The rear end of a robot's body must be closed against sand where its cable leaves. Datum: body centre, x to the rear; heights from the floor.

- Four frame bars end at x = 103, at y = ±42.8 and ±85.8, with M3 threads at heights 13 and 28. Pins elsewhere locate the frame.
- A floor seal, 1.5 mm thick when squeezed, lies below; a lid seal, 3 mm wide, rests on the top edge at height 34.5.
- The lid is cut away from x = 103 rearward, between y = -15 and 15. The seal must lie under unbroken lid.
- The cable crosses at y = 9, height 27.5, in a rubber sleeve of 10 mm. It already has its plugs on.
- A clamp 26 mm wide, inside the wall, holds the cable by M3 threads at y = 5 and 13, height 18.5. It presses rearward with up to 100 N. It is a split aluminium block, 10 mm thick, centred on the cable and reaching from height 14 to 34.5.
- The lid's skirts are 178 mm apart. One is needed a year.

A straight wall at x = 103 would put the lid's seal right across the cut-away. So the middle steps forward by 14.5 mm into a well 42 mm wide, and the seal runs round it under whole lid. Four bends in one laser-cut strip of 1.5 mm 5052-H32 do this without a joint.

The cable can't be threaded through with its plugs on, so its opening is an 11 mm slot, open at the top. The clamp closes it from inside, and carries the inner 0.75 mm of the lid's seal across the gap.

The clamp's 100 N bends the wall between the frame's screws at y = ±42.8. Those farther from the cable take 100 × 33.8 / 85.6 = 39.5 N, which makes at most 39.5 × 38.8 = 1533 N mm at the clamp's edge: 1533 / (33 × 1.5² / 6) = 124 MPa, about two thirds of the yield. From there on the clamp's thick block, screwed on flat, takes over the bending, and about half of it still reaches the clamp's screw holes. There, below the slot, 18.8 mm of height is left: 767 / (18.8 × 1.5² / 6) = 109 MPa.

The frame's screws get slots 4.0 mm long, so that the pins alone locate it; the outermost run out through the ends. At 33 mm high the strip stands on the squeezed floor seal.

The part in OpenSCAD (millimetres):

```openscad
// Rear wall. The origin is at the body's centre, and z = 0 lies 18 mm above the body's floor.

$fn = 96;
eps = 0.01;

BODY_W = 180;
SKIN = 1;
SEAM = 0.4;
INSIDE_Y = BODY_W / 2 - SKIN;
M3_CLEAR = 3.4;
PLATE_T = 6;
PLATE_X = 103;
PLATE_TOP = 16.5;
CHAIN_BAY = 37;
LID_PLAY = 0.2;
PLATE_OUT = INSIDE_Y - LID_PLAY - PLATE_T;
RAIL_OUT = PLATE_OUT - CHAIN_BAY - PLATE_T;
SCREW_TRAVEL = 0.6;  // the slots leave the locating to the frame's pins
WALL_SCREWS_Z = [-5, 10];  // the frame's threads, from z = 0
WALL_T = 1.5;
WELL_X = 90;
WELL_W = 42;
TETHER_Y = 9;
TETHER_Z = 9.5;
TETHER_SLOT_W = 11;
SADDLE_SCREWS = [for (x = [-4, 4]) [x, -9]];

FRAME_Y = [-PLATE_OUT - PLATE_T / 2, -RAIL_OUT - PLATE_T / 2, RAIL_OUT + PLATE_T / 2, PLATE_OUT + PLATE_T / 2];
WALL_SCREWS = [for (y = FRAME_Y, z = WALL_SCREWS_Z) [y, z]];

// The area inside the middle of the sheet, seen from above: two wings and the well between them.
// It runs on past the wings' ends.
module rear_wall_area() {
    wing = PLATE_X + WALL_T / 2;
    back = WELL_X - WALL_T / 2;
    side = (WELL_W + WALL_T) / 2;
    end = INSIDE_Y + 10;
    polygon([
        [0, -end], [wing, -end], [wing, -side], [back, -side],
        [back, side], [wing, side], [wing, end], [0, end]
    ]);
}

// Rounds the inner and the outer corners.
module rounded(r) {
    offset(r = r) offset(delta = -r)
        offset(r = -r) offset(delta = r)
            children();
}

// The section of a sheet whose middle runs along the area's edge, bent to an inner radius of one thickness.
module folded(thickness) {
    difference() {
        offset(delta = thickness / 2) rounded(1.5 * thickness) children();
        offset(delta = -thickness / 2) rounded(1.5 * thickness) children();
    }
}

module rear_wall_section() {
    half_width = INSIDE_Y - SEAM;
    intersection() {
        folded(WALL_T) rear_wall_area();
        translate([WELL_X / 2, -half_width]) square([PLATE_X, 2 * half_width]);
    }
}

// A slot along x, by the distance between its centres and its width.
module slot(length, width) {
    hull()
        for (x = [-length / 2, length / 2])
            translate([x, 0]) circle(d = width);
}

// Slots, across the body, for the screws into the frame's bars; the outermost are forks.
module frame_slots(across_and_along) {
    for (p = across_and_along) {
        mouth = abs(p[0]) > PLATE_OUT ? 2 * M3_CLEAR : 0;
        translate([p[0] + sign(p[0]) * mouth / 2, p[1]])
            slot(SCREW_TRAVEL + mouth, M3_CLEAR);
    }
}

module tether_slot() {
    translate([TETHER_Y, TETHER_Z + TETHER_SLOT_W / 2])
        rotate(90) slot(TETHER_SLOT_W, TETHER_SLOT_W);
    translate([TETHER_Y, TETHER_Z])
        for (p = SADDLE_SCREWS)
            translate(p) circle(d = M3_CLEAR);
}

difference() {
    translate([0, 0, -PLATE_TOP])
        linear_extrude(2 * PLATE_TOP) rear_wall_section();
    rotate([90, 0, 90])
        linear_extrude(PLATE_X + WALL_T + eps) {
            frame_slots(WALL_SCREWS);
            tether_slot();
        }
}
```
